The thumb of a prosthetic hand swings through 60° on this axle. Taking the frame's parting as zero, the axle passes through two frame walls with 5 mm holes: one from -18 to -13.5 mm, the other from 0 to 4 mm. Between them lies the thumb, from -13.2 to -0.2 mm, with a plain bush of 5 mm bore and 5 mm length at each end.

When the hand is forced open, the thumb presses on the axle with 1,080 N in all. Otherwise it sees up to 610 N at every firm grip.

A soft skin lies close outside both walls, so keep what stands out short and blunt. A workshop must be able to take the thumb out with simple tools. Sweat may get in; the bushes run dry. We need 1,000 a year.

Taken harshly, as one load midway between the walls' centres 17.75 mm apart, 1,080 N gives 1,080 × 17.75 / 4 = 4,800 N mm. On a 4.96 mm pin that is 400 MPa. The axle is of stainless 17-4PH, aged at 480 °C and then ground. This yields at about 1,170 MPa, and its ground surface suits the dry bushes. Hardened 42CrMo4 would carry the load too, but it would have neither grease nor coating: sweat that gets past the skin would rust it inside the bushes, where no cloth reaches, and the rust would wear their lining.

The pin is 4.96 mm throughout, 0.04 mm under the holes and bushes. It therefore slides in from one side, and can be ground centreless.

A groove 3.2 mm across and 0.65 mm wide near each end takes a bought E-clip, so the thumb comes out without a press. The grooves start 0.1 mm outside the frame walls, for end play, and lie well away from the bending load. A land of 1 mm backs each clip. The whole axle is 25.5 mm long, stands out 1.75 mm at each end, and has 0.3 mm chamfers towards the skin.

CAD program (CadQuery, mm):

```python
"""Thumb axle, of stainless 17-4PH, aged at 480 °C and then ground."""

import cadquery as cq

RUN = 0.04
END_PLAY = 0.1
LEAD_IN = 0.3
AXLE_D = 5
CLIP_GROOVE = 3.2
CLIP_GROOVE_W = 0.65
CLIP_LAND = 1
FRAME_BACK = 18
EAR_T = 4


def clip_end(d, z, way):
    """The end of a pin from z on: groove for an E-clip, land and lead-in."""
    r, groove = (d - RUN) / 2, CLIP_GROOVE_W
    return [(u, z + way * v) for u, v in ((r, 0), (CLIP_GROOVE / 2, 0), (CLIP_GROOVE / 2, groove), (r, groove), (r, groove + CLIP_LAND - LEAD_IN), (r - LEAD_IN, groove + CLIP_LAND), (0, groove + CLIP_LAND))]


def axle_section():
    return clip_end(AXLE_D, -FRAME_BACK - END_PLAY, -1)[::-1] + clip_end(AXLE_D, EAR_T + END_PLAY, 1)


axle = (
    cq.Workplane("XZ")
    .polyline(axle_section())
    .close()
    .revolve(360, (0, 0, 0), (0, 1, 0))
)

result = axle
```
